Rear end of a planetary gearbox, between gear housing and stepper motor. z = 0 is the housing's rear end, positive toward the motor.
- Housing: bore 52.5 mm, wall 3.75 mm, may be drilled through in its last 8 mm. Its teeth end at z = -11.1. A 1 mm O-ring sits in its bore at z = -9.9 to -8.6.
- Planet pin heads sweep a 23.4 mm radius up to z = -10.4.
- Input bearing: 35 × 10 mm, front face at z = -8.4, held both ways.
- Shaft clamp: sweeps a 15.1 mm radius, z = 7.4 to 18.4. Its screw, 3 mm key, lies across the axis at z = 12.9, 9.3 mm off centre, and must be reachable with the motor on.
- Motor: NEMA 23, its face at z = 24; 38.1 mm pilot, four M4 on a 47.14 mm square, 10 mm of thread.
- 6.1 N m peak; IP54; within 66 mm square; light.
- 2,000 a year.

The motor's threads lie 33.3 mm from the axis, outside a 60 mm round, so the body is a 60 mm square with 3.5 mm corners. Aluminium 6061-T6 keeps it light. It is sawn from square bar, turned from both ends, then milled.

The 52.47 mm spigot slips into the housing. A ramp of about 20 degrees, 0.9 mm long, leads it under the O-ring, and the full diameter starts where the ring lies. Four radial M4 threads sit 5.5 mm inside the housing's end, behind the seal. At 6.1 N m each takes about 60 N. They are blind, with 1.4 mm left over the bearing seat.

A 1.4 mm lip stops the bearing in front and a circlip groove, 37 mm across, holds it behind. A 48 mm recess clears the pin heads, with 0.6 mm between them and the lip. The key's hole is threaded M6 and countersunk, so a flush plug closes it. Its 5 mm core passes the 3 mm key.

The part in OpenSCAD (millimetres):

```openscad
// Motor adapter.

$fn = 180;

BODY_D = 60;
LEAD = 0.5;  // lead-in of bores
SLIP = 0.03;
BEARING_D = 35;
BEARING_W = 10;
OPEN_BEARING_W = 8;
RIB_W = 2.5;
BORE_GROOVE_D = 37;
BORE_GROOVE_W = 1.6;
INPUT_PLANET_W = 6;
OUTPUT_PLANET_W = 10;
WASHER_T = 0.2;
END_FLOAT = 0.1;
PIN_HEAD_T = 1;
INPUT_WINDOW = INPUT_PLANET_W + WASHER_T + 2 * END_FLOAT;
OUTPUT_WINDOW = OUTPUT_PLANET_W + 2 * (WASHER_T + END_FLOAT);
FLANGE_L = 13;
PILOT_H = 3;
BEARING_SUNK = 2.5;  // the front bearing, below the pilot's face at the gearbox's output end
SEAT_D = 52.5;  // both ends of the housing, H6
HOUSING_L = 46.5;
SCREWS = 4;
SCREW_FROM_END = 5.5;
SCREW_D = 4;
SCREW_PITCH = 0.7;
SCREW_THREAD_L = 5.6;  // in the adapter's spigot
SCREW_DRILL_L = 6.7;
ADAPTER_L = 24;
ADAPTER_CORNER = 3.5;
ADAPTER_SPIGOT_D = SEAT_D - SLIP;
ADAPTER_SPIGOT_L = 10.8;
RAMP_D = 51.8;  // 20 degrees, under the O-ring
RAMP_L = 0.9;
PIN_ROOM_D = 48;
LIP_D = 31;
LIP_T = 1.4;
SEAT_PAST_CLIP = 4.5;
MOTOR_PILOT_D = 38.13;
MOTOR_SQUARE = 47.14;
MOTOR_THREAD_L = 11;  // 10 of full thread
MOTOR_DRILL_L = 13;
PLUG_D = 6;
PLUG_PITCH = 1;
PLUG_THREAD_L = 11.7;
PLUG_SINK_D = 13.6;
CHEEK = 3;
SHOULDER_L = 0.5;
RUNNING_GAP = 0.6;  // between faces that pass each other
CARRIER_T = 4;
CARRIER_FLOAT = 0.25;  // the planet carrier's axial play, each way
BOSS_H = 0.25;
INPUT_SUN_L = 37.8;
WIRE_GROOVE_R = 0.6;
WIRE_FROM_END = 1.5;
CLAMP_W = 11;
CLAMP_SCREW_AT = 9.3;
AT_FRONT_BEARING = BEARING_SUNK - PILOT_H;
AT_RIB = AT_FRONT_BEARING + BEARING_W;
AT_REAR_BEARING = AT_RIB + RIB_W;
AT_SHOULDER = AT_REAR_BEARING + OPEN_BEARING_W;
AT_CAGE = AT_SHOULDER + SHOULDER_L;
AT_OUTPUT_WINDOW = AT_CAGE + CHEEK;
AT_COVER = AT_OUTPUT_WINDOW + OUTPUT_WINDOW;
AT_CAGE_END = AT_COVER + CHEEK;
AT_CARRIER = AT_CAGE_END + RUNNING_GAP;
AT_INPUT_WINDOW = AT_CARRIER + CARRIER_T;
AT_INPUT_SUN = AT_INPUT_WINDOW + BOSS_H + CARRIER_FLOAT;
AT_LIP = AT_INPUT_WINDOW + INPUT_WINDOW + PIN_HEAD_T + RUNNING_GAP;
AT_INPUT_BEARING = AT_LIP + LIP_T;
AT_HUB_END = AT_INPUT_SUN + INPUT_SUN_L;
AT_WIRE = AT_HUB_END - WIRE_FROM_END;
AT_CLAMP = AT_WIRE - WIRE_GROOVE_R - CLAMP_W;
AT_ADAPTER = FLANGE_L + HOUSING_L;
ADAPTER_FLOOR = AT_LIP - AT_ADAPTER;
ADAPTER_LIP = AT_INPUT_BEARING - AT_ADAPTER;
ADAPTER_GROOVE = ADAPTER_LIP + BEARING_W;
ADAPTER_ROOM = ADAPTER_GROOVE + SEAT_PAST_CLIP;
ADAPTER_PLUG = AT_CLAMP + CLAMP_W / 2 - AT_ADAPTER;
eps = 0.01;

// A turned piece, from corners given as [diameter, z].
module turned(corners) {
    rotate_extrude()
        polygon([for (c = corners) [c[0] / 2, c[1]]]);
}

// The room of a blind tapped hole down from z = 0, with the drill's point.
module tapped(d, pitch, thread_l, drill_l) {
    drill_d = d - pitch;
    turned([
        [0, eps], [d, eps], [d, -thread_l], [drill_d, -thread_l],
        [drill_d, -drill_l], [0, -drill_l - drill_d / 2 / tan(70)]
    ]);
}

module body() {
    linear_extrude(ADAPTER_L)
        hull() {
            square([BODY_D, BODY_D - 2 * ADAPTER_CORNER], center = true);
            square([BODY_D - 2 * ADAPTER_CORNER, BODY_D], center = true);
        }
    turned([
        [0, 1], [ADAPTER_SPIGOT_D, 1], [ADAPTER_SPIGOT_D, RAMP_L - ADAPTER_SPIGOT_L],
        [RAMP_D, -ADAPTER_SPIGOT_L], [0, -ADAPTER_SPIGOT_L]
    ]);
}

module bore() {
    turned([
        [0, -ADAPTER_SPIGOT_L - eps], [PIN_ROOM_D, -ADAPTER_SPIGOT_L - eps],
        [PIN_ROOM_D, ADAPTER_FLOOR], [LIP_D, ADAPTER_FLOOR],
        [LIP_D, ADAPTER_LIP], [BEARING_D, ADAPTER_LIP],
        [BEARING_D, ADAPTER_GROOVE], [BORE_GROOVE_D, ADAPTER_GROOVE],
        [BORE_GROOVE_D, ADAPTER_GROOVE + BORE_GROOVE_W], [BEARING_D, ADAPTER_GROOVE + BORE_GROOVE_W],
        [BEARING_D, ADAPTER_ROOM - LEAD], [BEARING_D + 2 * LEAD, ADAPTER_ROOM],
        [MOTOR_PILOT_D, ADAPTER_ROOM], [MOTOR_PILOT_D, ADAPTER_L - LEAD],
        [MOTOR_PILOT_D + 2 * LEAD, ADAPTER_L], [MOTOR_PILOT_D + 2 * LEAD, ADAPTER_L + eps],
        [0, ADAPTER_L + eps]
    ]);
}

// A countersunk, tapped hole down from z = 0, drilled on into the bore.
module plug_hole() {
    drill_d = PLUG_D - PLUG_PITCH;
    turned([
        [0, eps], [PLUG_SINK_D + 2 * eps, eps], [PLUG_D, -(PLUG_SINK_D - PLUG_D) / 2],
        [PLUG_D, -PLUG_THREAD_L], [drill_d, -PLUG_THREAD_L],
        [drill_d, -BODY_D / 2], [0, -BODY_D / 2]
    ]);
}

difference() {
    body();
    bore();

    // motor screws
    for (x = [-1, 1], y = [-1, 1])
        translate([x * MOTOR_SQUARE / 2, y * MOTOR_SQUARE / 2, ADAPTER_L])
            tapped(SCREW_D, SCREW_PITCH, MOTOR_THREAD_L, MOTOR_DRILL_L);

    // housing screws, radially into the spigot
    for (i = [0 : SCREWS - 1])
        rotate([0, 0, i * 360 / SCREWS])
            translate([ADAPTER_SPIGOT_D / 2, 0, -SCREW_FROM_END])
                rotate([0, 90, 0])
                    tapped(SCREW_D, SCREW_PITCH, SCREW_THREAD_L, SCREW_DRILL_L);

    // the key's way to the clamp screw
    translate([-BODY_D / 2, -CLAMP_SCREW_AT, ADAPTER_PLUG])
        rotate([0, -90, 0])
            plug_hole();
}
```
